1.6 million a year: this part ties a puzzle cube's three-coloured corner to the tracks inside. Datum is the cube's middle; s is the distance along the diagonal (1,1,1).

- Inner end: neighbours hold it in from outside three cylinders of 19.05 mm radius about X, Y and Z. Others come up to 6.1 mm from each middle plane. It slides round all three axes and crosses from track to track, sometimes slightly out of line.
- From s = 22 to 34 it passes three cones, which leave at least 2.33 mm beside the diagonal towards (1,1,-2), (1,-2,1) and (-2,1,1).
- Outer end: three ABS shells close round it from s = 34 and take its outline. Each has two round sockets, 2.45 mm bore and 3.3 mm deep, at s = 37.5 and 41. Their mouths are 3.1 mm from the diagonal, towards (-1,-1,2), (-1,2,-1) and (2,-1,-1).

Worst load: 20 N along -Z at (24.2, 24.2, 31). Indoor use, light silicone oil.

Bending in the narrow passage decides the section. The load acts about 16 mm from where the neck leaves the foot, so the moment is 320 N mm. A round neck of 2.1 mm radius would see 44 MPa, and ABS yields near 40. A three-sided neck, with flats 2.1 mm from the axis and 1.2 mm rounds, has 11.3 mm³ and sees 28 MPa. Its flats face the cones with about 0.2 mm to spare. The root has no fillet, so it needs a load test.

The foot is three-sided too. It runs 0.1 mm inside the cylinders and stays 0.4 mm off the neighbours at the floors. Rounds of 0.9 mm and sloped tips lead it across the tracks. A tapered dimple, 4 mm deep, cores its 7 mm thickness against sinks.

Six pegs of 2.5 mm press into the sockets 0.05 mm tight, and end short of their floors.

ABS matches the shells. The injection mould parts in a V through two rows of pegs, the third row lies along the pull, and one slide forms the dimple.

CAD program (FreeCAD, mm):

```python
"""Corner stalk."""

import math

import FreeCAD as App
import Part
from FreeCAD import Vector

TILE = 11.6  # width of each of the three inner layers
INNER, OUTER = TILE / 2, 1.5 * TILE  # the two cuts, from the middle of the cube
RAIL = 19  # radius of the outer rail, a cylinder
FLOOR = {INNER: 3.7, OUTER: 6.3}  # how near the feet come to the middle plane
PLAY = 0.1  # on rails and cones, which bear
RELIEF = 0.4  # on floors, which don't
FOOT_R = 0.9
TIP = FLOOR[OUTER] + RELIEF / 2
CORNER_TOE = 16.8
CORNER_FOOT = 16.2
WALL = 1
PEG_D = 2.5
PEG_L = 3
NECK, NECK_R = 2.1, 1.2  # the stalk is three-sided: from its axis to a flat, and the round of its edges
CORNER_PEGS = [37.5, 41]
DIMPLE_D, DIMPLE_L, DIMPLE_TAPER = 5, 4, 20  # the corner's foot is cored out
STALK = Vector(1, 1, 1).normalize()  # along a corner's stalk
EDGES = [  # from the stalk's axis to its three edges
    App.Rotation(STALK, turn).multVec(Vector(-1, -1, 2).normalize())
    for turn in (0, 120, 240)
]
FAR = 60


def track(axis, radius):
    """The round room under a rail."""
    return Part.makeCylinder(radius, 2 * FAR, axis * -FAR, axis)


# three-sided foot, which clears three floors; the far faces are the ramps on its tips
toe = CORNER_TOE - TIP
part = Part.makeBox(toe, toe, toe, Vector(TIP, TIP, TIP))
part = part.makeFillet(FOOT_R, part.Edges)
for axis in (Vector(1, 0, 0), Vector(0, 1, 0), Vector(0, 0, 1)):
    part = part.common(track(axis, RAIL - PLAY / 2))
part = part.common(Part.makeCylinder(FAR, FAR, STALK * CORNER_FOOT, STALK))

corners = [STALK * (CORNER_FOOT + WALL) + edge * (2 * (NECK - NECK_R)) for edge in EDGES]
neck = (
    Part.Face(Part.makePolygon(corners + corners[:1]))
    .makeOffset2D(NECK_R)
    .extrude(STALK * (CORNER_PEGS[-1] + PEG_D / 2 - CORNER_FOOT - WALL / 2))
)
dimple = Part.makeCone(
    DIMPLE_D / 2,
    DIMPLE_D / 2 - DIMPLE_L * math.tan(math.radians(DIMPLE_TAPER)),
    DIMPLE_L,
    STALK * CORNER_FOOT,
    STALK,
)
part = part.fuse(neck).cut(dimple)

pegs = [
    Part.makeCylinder(
        PEG_D / 2, 2 * (NECK - NECK_R) + PEG_L, STALK * s + edge * NECK_R, edge
    )
    for edge in EDGES
    for s in CORNER_PEGS
]
for peg in pegs:
    part = part.fuse(peg)

result = part.removeSplitter()
Part.show(result)
```
